This nut closes the top of an ultraviolet water chamber, keeps its quartz sleeve down and holds the lamp. Heights are from the top of the chamber's steel neck.

- Neck: outside thread M32 x 1.5, from the top down to -11 mm, then a relief 29.8 mm across down to -14 mm, where a 38 mm shoulder begins. Its top is flat, with an open O-ring seat 28 mm across and 4 mm deep.
- Sleeve: 23 mm outside, 20 mm inside, ending at +5 mm. It must not touch metal or be pushed out.
- Lamp: caps 18 mm across, passed in from above. A rubber plug, 19.6 mm across, grips in the nut.
- 3 bar in the chamber; lamp light reaches the nut.
- Opened with a spanner for service.
- 1,000 a year, two per machine.

The nut touches quartz and stands in ultraviolet light, so I use PVDF, which bears that light and is softer than the glass. At 1,000 a year it is turned from bar, with the flats milled.

It is 42 mm across and 23 mm high. The thread enters 12 mm, with a 3 mm relief at its end, so the inner shoulder can seat on the neck and shut the O-ring in. At 3 bar the seat pushes up with 0.3 x 28² x π / 4 = 185 N, spread over about 8 mm of engaged thread.

Above the shoulder a 23.6 mm pocket, 5 mm deep, takes the sleeve's end with 0.3 mm a side. The bore then narrows to 19.3 mm. This ledge covers the sleeve's whole rim and stops it rising, still passes the 18 mm lamp caps, and squeezes the 19.6 mm plug by 0.3 mm.

Two flats, 32 mm apart and 8 mm high, take the spanner.

The part in OpenSCAD (millimetres):

```openscad
// Gland nut.
// Shuts the O-ring's seat, holds the sleeve down and carries the lamp.
// z = 0 is the nut's threaded lower end; the neck's top lies at z = 12.

$fn = 96;

UV_THREAD = [32, 1.5];
NUT_D = 42;
NUT_H = 23;
NUT_DEPTH = 12;
NUT_RELIEF = [32.4, 3];
SLEEVE_SEAT = 23.6;
SLEEVE_END = NUT_DEPTH + 5;
LAMP_D = 19.3;
NUT_FLATS = [32, 8];
NUT_CHAMFER = 1;
eps = 0.01;

module chamfered_rod(d, h, c) {
    rotate_extrude()
        polygon([
            [0, 0], [d / 2 - c, 0], [d / 2, c],
            [d / 2, h - c], [d / 2 - c, h], [0, h]
        ]);
}

// Bore from the nut's open end up to z = depth
module bore(d, depth) {
    translate([0, 0, -eps])
        cylinder(d = d, h = depth + eps);
}

module gland_nut() {
    difference() {
        chamfered_rod(NUT_D, NUT_H, NUT_CHAMFER);

        bore(UV_THREAD[0], NUT_DEPTH);
        translate([0, 0, NUT_DEPTH - NUT_RELIEF[1]])
            cylinder(d = NUT_RELIEF[0], h = NUT_RELIEF[1]);
        bore(SLEEVE_SEAT, SLEEVE_END);
        bore(LAMP_D, NUT_H + eps);

        // spanner flats
        for (side = [0, 1])
            mirror([0, side, 0])
                translate([-NUT_D / 2 - eps, NUT_FLATS[0] / 2, NUT_H - NUT_FLATS[1]])
                    cube([NUT_D + 2 * eps, 10, NUT_FLATS[1] + eps]);
    }
}

gland_nut();
```
